Where an arm leaves a drone's plastic canopy, the canopy has a notch, open at the bottom so that it can be lifted off. The gap round the arm must be closed against spray and washing water.

Datum: the arm's axis, looking along the arm.

- Arm: a round metal sleeve of 44 mm diameter. The seal goes on over its end before the arm is mounted, and stays there when the canopy is off.
- Notch: a half circle of 52 mm diameter above the axis; below it the sides spread by 3° each, down to the canopy's rim 28 mm under the axis.
- Canopy wall: 2 mm.
- Behind the notch's open foot runs a sponge strip, stuck round the edge of the hub's floor 23 to 25.5 mm under the axis, against which the seal can lean.
- Sun, pesticide, fertiliser.
- 2,000 a year.

A flat ring can fill this gap, so I cut it from EPDM sheet on a steel-rule die: no mould, and the rubber suits weather, fertiliser and water-based spray. Oils and the solvents in some pesticides swell it, so they must be washed off soon, and a swollen seal replaced.

The bore is 43.4 mm, so the ring is stretched onto the 44 mm sleeve and stays there without glue. The outside follows the notch 0.3 mm larger on each side. The ring is then 4.6 mm wide in a gap of 4.0 mm, which presses it on both canopy and sleeve. The spreading sides let the canopy come down over it without rolling it out.

The sheet is 3 mm thick, 1 mm more than the canopy's wall, so a small error along the arm doesn't open the joint.

The seal ends straight at the rim, 28 mm under the axis. There it has nothing below to press on and relies on the sponge strip behind it. That is its weak place, and it needs a water test.

The part in OpenSCAD (millimetres):

```openscad
// Sleeve seal.

$fn = 96;

ARM_Z = 615;
CANOPY_Z = 587;
ARM_NOTCH = 52;
ARM_SEAL_T = 3;
SEAL_GRIP = 0.3;
SLEEVE_D = 44;

module arm_notch(width = ARM_NOTCH, depth = 40) {
    foot = width / 2 + depth * tan(3);
    polygon([
        [foot, -depth],
        [width / 2, 0],
        [-width / 2, 0],
        [-foot, -depth]
    ]);
    circle(d = width);
}

linear_extrude(ARM_SEAL_T)
    difference() {
        arm_notch(ARM_NOTCH + 2 * SEAL_GRIP, ARM_Z - CANOPY_Z);
        circle(SLEEVE_D / 2 - SEAL_GRIP);
    }
```
